Every digit of this robot hand ends in the same tip, which backs a rubber pad and is turned by a link.

Datum: the tip's joint; x toward the back of the hand, y toward the end, in mm. Two brass pivots are carried by this piece, one at the datum and one for the link at (7.5, −8.5). Each has a spigot 3.53 across and 3.8 long.

The pad is 4 wide. Its flat back runs from (−0.6, 7.5) to (2.6, 28), and its lower end is square to y, from (−5, 7.5) to (−0.6, 7.5). It needs support on both faces.

With the finger open, a fixed stop 3.8 across at (3.9, −12.5) must meet this piece.

The pad may take 3 N at (−5, 13.5), and the end 12 N sideways. Classroom use. We build 2,500 tips a year.

Spigots 3.8 mm long and a pad 4 mm wide both suit a 4 mm plate: the spigots end 0.2 mm short of the far face, and the pad lies flush. I laser-cut it from aluminium 5052 and anodise it black.

Both seats are reamed to 3.5 mm for a press fit of 0.03 mm and countersunk as a lead-in. The metal round them has a radius of 4.5 mm at the joint and 3.5 mm at the link's pivot. That second boss also meets the stop: the centres are 5.4 mm apart, which is 3.5 plus the stop's own 1.9.

The front is cut back in a step for the pad. The long face backs it against the grip, and the shoulder takes its lower end, so a load dragging the pad toward the joint doesn't hang on glue alone.

Beside the joint's hole about 11 mm of width remains. Sideways, that is 12 × 28 / (11 × 4² / 6) = 11 MPa, so strength asks for nothing thicker.

The part in OpenSCAD (millimetres):

```openscad
// Fingertip. Its points are given in the open finger's frame, where the tip's joint lies at (25, 80.5); plate() moves that joint to the origin.

$fn = 96;

PHALANX_T = 4;
TIP_JOINT = [25, 80.5];
HEEL = [32.5, 72];
BOSS_R = 3.5;
TIP_SHAPE = [[HEEL, BOSS_R], [[93.5, 98], -60], [[31, 105.8], 2.7], [[26.2, 105.5], 3], [[50, 90], 30], [TIP_JOINT, 4.5]];
GRIP_SEAT = [[24.4, 88], [27.6, 108.5]];  // the rubber pad lies in this step of the fingertip
GRIP_SEAT_R = 0.5;
SEAT_D = 3.5;
LEAD_IN = 0.3;
eps = 0.01;

function polar(radius, angle) = radius * [cos(angle), sin(angle)];

function heading(way) = atan2(way.y, way.x);

// An angle brought into -180 to 180.
function turn(angle) = angle - 360 * floor((angle + 180) / 360);

// An outline of tangents and arcs, anticlockwise round circles [centre, radius]; a negative radius is a hollow.
function wrapped(circles) =
    let (
        n = len(circles),
        steps = $fn / 2,
        normals = [
            for (k = [0 : n - 1])
                let (a = circles[k], b = circles[(k + 1) % n], way = b[0] - a[0])
                heading(way) - acos((a[1] - b[1]) / norm(way))
        ]
    )
    [
        for (k = [0 : n - 1])
            let (before = normals[(k + n - 1) % n], sweep = turn(normals[k] - before))
            for (i = [0 : steps])
                circles[k][0] + polar(circles[k][1], before + sweep * i / steps)
    ];

// A through hole with a 45 degree lead-in at both ends.
module reamed_hole(size, thickness) {
    r = size / 2;
    mouth = r + LEAD_IN + eps;
    rotate_extrude()
        polygon([
            [0, -eps], [mouth, -eps], [r, LEAD_IN],
            [r, thickness - LEAD_IN], [mouth, thickness + eps], [0, thickness + eps]
        ]);
}

// A flat link about its first pivot, with reamed holes [centre, diameter]; its outline is the child.
module plate(origin, thickness, reamed) {
    translate(-origin)
        difference() {
            linear_extrude(thickness) children();
            for (hole = reamed)
                translate(hole[0]) reamed_hole(hole[1], thickness);
        }
}

// Holes that a sleeve is pressed into.
function seats(centres) = [for (centre = centres) [centre, SEAT_D]];

// The step for the pad, run on past the tip and the back of the finger.
module grip_seat() {
    low = GRIP_SEAT[0];
    beyond = low + 2 * (GRIP_SEAT[1] - low);
    offset(r = GRIP_SEAT_R) offset(delta = -GRIP_SEAT_R)
        polygon([[0, low.y], low, beyond, [0, beyond.y]]);
}

plate(TIP_JOINT, PHALANX_T, seats([TIP_JOINT, HEEL]))
    difference() {
        polygon(wrapped(TIP_SHAPE));
        grip_seat();
    }
```
